Behind the magazine of a paper feeder, a short upright carries the rest that holds up the stack's tail, with up to 120 N acting as far as 121 mm ahead of its axis, at the tip of the rest's curved plate. It stands on a flat seat of 40 x 30 mm, held by one M6 screw that comes up through the middle and enters it by 14 mm; the rest is a block 49 mm tall that lies on its front face from 96 to 145 mm above the seat, guided by a 6 mm pin and clamped by an M5 lever, and it should shift at least 50 mm up from there. One per machine makes 30 a year.

A sliding rest needs a groove for its pin and a track for its clamping nut. Slotted 30 x 30 profile has both in each face: the 6.1 mm slot guides the 6 mm pin, and an M5 slot nut runs behind its lips. Nothing has to be milled, so the post is a sawn length of 6063.

It is 210 mm long. The rest can go up by 210 - 145 = 65 mm. The section fits on the 40 x 30 seat.

The profile's core is tapped M6, 18 deep, for a screw that enters by 14. The load's moment is at most 120 x 0.121 = 14.5 N m. Over the 15 mm from axis to edge, that pulls the screw with about 970 N, or 48 MPa in an M6. The top end stays untapped and takes a push-in cap.

The part in CadQuery (millimetres):

```python
"""Rear post."""

import cadquery as cq

PITCH = 1  # ISO 261
CORE = 6  # the thread that a profile's core takes
REAR_POST_L = 210

opening, lip, width, shoulder, depth = 6.1, 3, 15, 5, 9.2
module = 30
length = REAR_POST_L
start = 18
core_d = round(CORE - PITCH + 0.01, 1)

half = [
    (opening / 2, 1),
    (opening / 2, -lip),
    (width / 2, -lip),
    (width / 2, -shoulder),
    (width / 2 - depth + shoulder, -depth),
]
slot = (
    cq.Workplane("XY", origin=(0, module / 2, 0))
    .polyline(half[::-1] + [(-x, y) for x, y in half])
    .close()
    .extrude(length)
)

bar = cq.Workplane("XY").rect(module, module).extrude(length).edges("|Z").fillet(module / 10)
for k in range(4):
    bar = bar.cut(slot.rotate((0, 0, 0), (0, 0, 1), 90 * k))

bar = bar.cut(cq.Workplane("XY").circle(core_d / 2).extrude(length))
bar = bar.cut(cq.Workplane("XY").circle(CORE / 2).extrude(start))

result = bar
```
